Under the rotor of a spraying drone, a lower cover closes the motor mount and carries the spray head, a hanging unit of about 0.2 kg that crops may knock. It meets the mount's 52 mm wide flat underside at the height of the arm tube's centre line, with M4 threads at ±34 along and ±21.5 across from the rotor axis; the 35 mm tube ends 40 mm inboard of that axis, another clamp half ends at 46.5 mm inboard, and a 35 mm lamp plugs the space at 44 mm outboard. The spray head brings a 44 × 24 mm plate, 3.5 mm thick, with M3 × 8 screws at ±17, ±7.5 and a 12.8 mm collar on the axis, an 8 mm hose leaves through an 11 mm bush at 31 mm outboard, no water may stay inside, and 1,600 are needed a year.

Seen along the arm, everything here is one profile: a 35 mm half bore, two flanges and a flat below. So the cap is sawn from its own 6063-T6 extrusion, 90 mm long, and drilled from below in one go.

The flanges are 7 mm thick and close face to face on the mount, which makes a stiff box round the hose and leads. The tube reaches 6 mm into the bore and closes the joint to the next clamp half from inside. Between its rounded edges the flat is about 20 mm wide, enough to seat the spray head's plate beyond its screws.

The floor is 4.5 mm thick in the middle, but at 7.5 mm off centre the bore has curved away and leaves 6.2 mm. The M3 threads are therefore two diameters long without nuts. The 8 mm screws, less the 3.5 mm plate, fill 4.5 mm of them, one and a half diameters, which is enough for a 0.2 kg spray head. A 13 mm hole centres the collar, an 11 mm one takes the hose bush, and a 3 mm hole 28 mm inboard drains the bore.

CAD program (CadQuery, mm):

```python
"""Mount cap."""

import cadquery as cq

CLEAR = {2: 2.4, 3: 3.4, 4: 4.5, 5: 5.5, 6: 6.6}
ARM_D = 35
MOUNT_W = 52
MOUNT_TOP = 22
CAP_FLANGE = 7
CAP_WAIST = 39
CAP_FLAT_W = 24
CAP_X = (-46, 44)
DRAIN_X, DRAIN_D, HOSE_BUSH = -28, 3, (11, 5, 14, 2)  # the bush's shank and flange
CAP_SCREW_X, CLAMP_Y, CLAMP_SEAT, CLAMP_HEAD = (-34, 34), 21.5, 6.5, 7.6
STALK_SCREW, STALK_WAY_D, VALVE_X = (17, 7.5), 13, 31
SIDES = (1, -1)


def both_hands(half):
    """Completes corners that are given for +x only."""
    return [*half, *((-x, y) for x, y in reversed(half))]


def holes(places, d, depth, z=0):
    """Holes that go down -z from each place."""
    return cq.Workplane("XY", origin=(0, 0, z)).pushPoints(places).circle(d / 2).extrude(-depth)


def grid(x, y, middle=0):
    return [(middle + a * x, b * y) for a in SIDES for b in SIDES]


CAP_SCREWS = [(x, side * CLAMP_Y) for x in CAP_SCREW_X for side in SIDES]
STALK_SCREWS = grid(*STALK_SCREW)

corners = [(MOUNT_W / 2, 0, 0.5), (MOUNT_W / 2, -CAP_FLANGE, 1.5), (CAP_WAIST / 2, -CAP_FLANGE, 1), (CAP_FLAT_W / 2, -MOUNT_TOP, 3)]

section = cq.Workplane("YZ", origin=(CAP_X[0], 0, 0))
cap = section.polyline(both_hands([(y, z) for y, z, r in corners])).close().extrude(CAP_X[1] - CAP_X[0])
for y, z, r in corners:
    cap = (
        cap.edges("|X")
        .filter(lambda e: abs(abs(e.Center().y) - y) < 1e-3 and abs(e.Center().z - z) < 1e-3)
        .fillet(r)
    )

cap = (
    cap.cut(section.circle(ARM_D / 2).extrude(CAP_X[1] - CAP_X[0]))
    .cut(holes(CAP_SCREWS, CLEAR[4], MOUNT_TOP))
    .cut(holes(CAP_SCREWS, CLAMP_HEAD, MOUNT_TOP, -CLAMP_SEAT))
    .cut(holes(STALK_SCREWS, 3, MOUNT_TOP))
    .cut(holes([(0, 0)], STALK_WAY_D, MOUNT_TOP))
    .cut(holes([(VALVE_X, 0)], HOSE_BUSH[0], MOUNT_TOP))
    .cut(holes([(DRAIN_X, 0)], DRAIN_D, MOUNT_TOP))
)

result = cap
```
